Slack chain from a hoist drops into a cloth bag behind the load. This part hangs the bag's mouth under the housing. Lengths are in mm: back from the load chain, and down from the housing's flat underside.

- Housing: two M5 threads, 84 back, 28 to each side of the middle.
- Another plate on the same underside ends 73 back.
- Bag mouth: 80 wide, from 39 to 126 back, its top edge 14 down. A steel rim inside it has 4.5 mm holes in both sides, 80 and 108 back, 20 down.
- The chain falls in 57 back. A limit lever, 36 wide, swings there and reaches 71.5 back.
- Load: 5 m of chain at 0.35 kg/m, 1.75 kg, and the bag: about 20 N.
- Damp air.
- One per hoist, 4,000 a year.

The bag has to hang from its sides, since chain and lever need the space in the middle. A U of 2 mm DC01 sheet does this with two bends. Its flanges stand 80 mm apart inside, so the bag's mouth fits between them and is clamped by its rim.

The top plate starts 75 mm back, which clears the neighbouring plate by 2 mm and the lever by 3.5 mm. It ends at 119 mm. The flanges reach 26 mm down, 6 mm past the bag's screws. Ahead of the plate they run on as arms 14 mm high, to 43 mm back.

The bag's middle lies 82.5 mm back and the housing's screws 84 mm, so the weight hangs almost under them and hardly tips the holder. Each flange carries 10 N, 13 mm outside its screw: 10 × 13 / 25.7 = 5.1 N/mm² in the plate at its screw hole. Zinc plating keeps the sheet from rusting.

CAD program (OpenSCAD, mm):

```openscad
// Bag holder. The origin lies on the load chain, 74 above the housing's underside; y points back and z up.

$fn = 96;

PAD_Z = -74;
POCKET_Y = [-14, 74];
SHEET = 2;
BAG_HALF = 40;
BAG_Y = [39, 126];
BAG_TOP = -88;
RIM_H = 12;
HOLDER_SCREWS = [[-28, 84], [28, 84]];  // x, y
BAG_SCREWS = [for (y = [80, 108]) [y, BAG_TOP - RIM_H / 2]];  // y, z
eps = 0.01;

half = BAG_HALF + SHEET;
low = BAG_SCREWS[0][1] - 6;

function xy(c) = [c[0], c[1]];
function toward(a, b) = (xy(b) - xy(a)) / norm(xy(b) - xy(a));

// The points of a right-angled corner, rounded by its third number.
function corner(before, c, after) =
    len(c) < 3 ? [c] :
    let (u = toward(c, before), v = toward(c, after), steps = $fn / 4)
    [for (i = [0 : steps])
        let (a = 90 * i / steps)
        xy(c) + c[2] * (u * (1 - sin(a)) + v * (1 - cos(a)))];

// A polygon with right angles; a third number rounds that corner.
module figure(corners) {
    n = len(corners);
    polygon([for (i = [0 : n - 1])
        each corner(corners[(i + n - 1) % n], corners[i], corners[(i + 1) % n])]);
}

// The section of a bent U, inside radius t: outer half width, outer face of its back, end of its legs.
module channel(half, back, tips, t = SHEET) {
    inner = back - t;
    figure([
        [-half, tips], [-half, back, 2 * t], [half, back, 2 * t], [half, tips],
        [half - t, tips], [half - t, inner, t], [t - half, inner, t], [t - half, tips]
    ]);
}

// The outline from the side, in y and z.
module side() {
    figure([
        [BAG_Y[0] + 4, low, 3],
        [BAG_Y[1] - 7, low, 5],
        [BAG_Y[1] - 7, PAD_Z + eps],
        [POCKET_Y[1] + 1, PAD_Z + eps],
        [POCKET_Y[1] + 1, BAG_TOP + 2, 3],
        [BAG_Y[0] + 4, BAG_TOP + 2, 3]
    ]);
}

module holder() {
    difference() {
        intersection() {
            translate([0, BAG_Y[1], 0])
                rotate([90, 0, 0])
                    linear_extrude(BAG_Y[1] - BAG_Y[0])
                        channel(half, PAD_Z, low - eps);
            translate([-half - eps, 0, 0])
                rotate([90, 0, 90])
                    linear_extrude(2 * (half + eps))
                        side();
        }
        for (at = HOLDER_SCREWS)
            translate([at[0], at[1], PAD_Z - SHEET - eps])
                cylinder(d = 5.5, h = SHEET + 2 * eps);
        for (at = BAG_SCREWS)
            translate([0, at[0], at[1]])
                rotate([0, 90, 0])
                    cylinder(d = 4.5, h = 2 * (half + eps), center = true);
    }
}

holder();
```
